Long hand tools should travel upright on our test cart. They have shafts up to 35 mm across and heads wider than 55 mm, by which they can hang. Please design a holder for one of them.

It is fixed to the inner face of an upright 4 mm sheet wall. The tool leans along the wall, at 24° from upright. The wall has two 5.5 mm holes, 60 mm apart along the tool's axis. M5 screws come through from the other side and reach 6 mm past the wall. Only that side can be reached with a key once the holder is in place. A pump's tank hangs over this spot, 120 mm up the tool's axis from the upper hole. It reaches 35 mm out from the wall's inner face, and the next 90 mm are free, up to the tiller beam.

The tool weighs up to 2 kg and gets shaken on kerbs. Rain and grit must not collect inside. 5 a year.

A piece of tube does nearly everything here. It is 50 mm across with a 5 mm wall, sawn 110 mm long from 6061-T6, and open at both ends. The tool's head rests on the upper rim, while water and grit fall out below.

Screwed straight to the wall, the tube couldn't take a long tool: the shaft has to enter from above, and the pump's tank leaves only 95 mm over the rim. So a flat bar of the same alloy, 50 x 20 mm and as long as the tube, is welded on and holds the tube 50 mm off the wall. The tool's axis then stands 75 mm from the wall, and a 35 mm shaft passes the tank with 22 mm to spare. The head has to follow it down between tank and tiller beam. The tank is 40 mm from the axis and the beam 50 mm, so a head up to 80 mm across passes any way round; a wider one passes only if it is flat and turned along the tank. The drive lever's cable crosses beside the upper rim, about 95 mm from the wall, where it would touch the tube. Whoever lays it is asked to keep it 120 mm from the wall.

The weld runs all round the joint, so that no grit settles in it, and the tube's 5 mm wall takes it without burning through. It brings the 6061-T6 beside it down to about half its strength, but even in a jolt of 5 g a 2 kg tool pulls with only 100 N.

The key reaches the screws from outside only, so the threads are in the bar itself: two M5, tapped 8 mm deep into the edge that lies on the wall, 25 mm from each end. That gives the 60 mm between the holes, and no nuts to hold inside. The screws reach 6 mm, which gives seven turns of M5.

The screws end in the bar, so a 35 mm shaft has the full 40 mm bore. Sawing, welding and tapping are the only work on the holder.

The model, in build123d:

```python
"""Quiver."""

from math import radians, tan
from typing import NamedTuple
from build123d import *

X = Vector(1, 0, 0)
PITCH = {3: 0.5, 4: 0.7, 5: 0.8, 6: 1, 8: 1.25, 10: 1.5, 12: 1.5, 16: 2}
DRILL_POINT = 118
QUIVER = (50, 5, 110)
QUIVER_SCREWS = (25, 85)
QUIVER_BAR = (50, 20)  # how far it holds the tube off the wall, and its thickness


class Bore(NamedTuple):
    """A machined hole. kind: drill, flat, tap or ream; d is cut to size_depth, its pilot to depth; sink: countersink diameter."""

    at: Vector
    along: Vector
    kind: str
    d: float
    size_depth: float
    depth: float
    pitch: float = 0
    sink: float = 0
    through: bool = False

    @property
    def pilot(self):
        return {"drill": self.d, "flat": self.d, "tap": round(self.d - self.pitch + 0.001, 1), "ream": self.d - 0.3}[self.kind]


def tapped(at, along, m, depth, through=False, pitch=None):
    pitch = pitch or PITCH[m]
    return Bore(Vector(at), along, "tap", m, depth, depth if through else depth + 3 * pitch, pitch, through=through)


def drill(holes):
    """Takes the holes out of the part that is being built."""
    for layer in range(3):
        tools = []
        for h in holes:
            place, lead = Plane(h.at, z_dir=h.along), 0.01
            if layer == 0 and h.sink:
                tools.append(Solid.make_cone(h.sink / 2 + lead, h.pilot / 2, (h.sink - h.pilot) / 2 + lead, place.offset(-lead)))
            elif layer == 1:
                tools.append(Solid.make_cylinder(h.d / 2, h.size_depth + lead + lead * h.through, place.offset(-lead)))
            elif layer == 2 and not h.through and h.kind != "flat":
                tip = h.depth + h.pilot / 2 / tan(radians(DRILL_POINT / 2))
                section = Face(Wire.make_polygon([(0, 0, 0), (h.pilot / 2, 0, 0), (h.pilot / 2, 0, h.depth), (0, 0, tip)]))
                tools.append(place * Solid.revolve(section, 360, Axis.Z))
        if tools:
            add(tools, mode=Mode.SUBTRACT)


def finished(builder, holes=(), **facts):
    """The part, carrying what its programs need: its holes, and its blank, section, steps or folds."""
    part = builder.part
    part.holes, part.facts = list(holes), facts
    return part


(d, wall, length), (reach, thick) = QUIVER, QUIVER_BAR
holes = [tapped((d / 2 + reach, 0, s), -X, 5, 8) for s in QUIVER_SCREWS]
with BuildPart() as p:
    with BuildSketch():
        Circle(d / 2)
        # The bar is welded to the tube all round, and is drawn in one with it
        Rectangle(d / 2 + reach, thick, align=(Align.MIN, Align.CENTER))
        Circle(d / 2 - wall, mode=Mode.SUBTRACT)
    extrude(amount=length)
    drill(holes)

result = finished(p, holes)
```
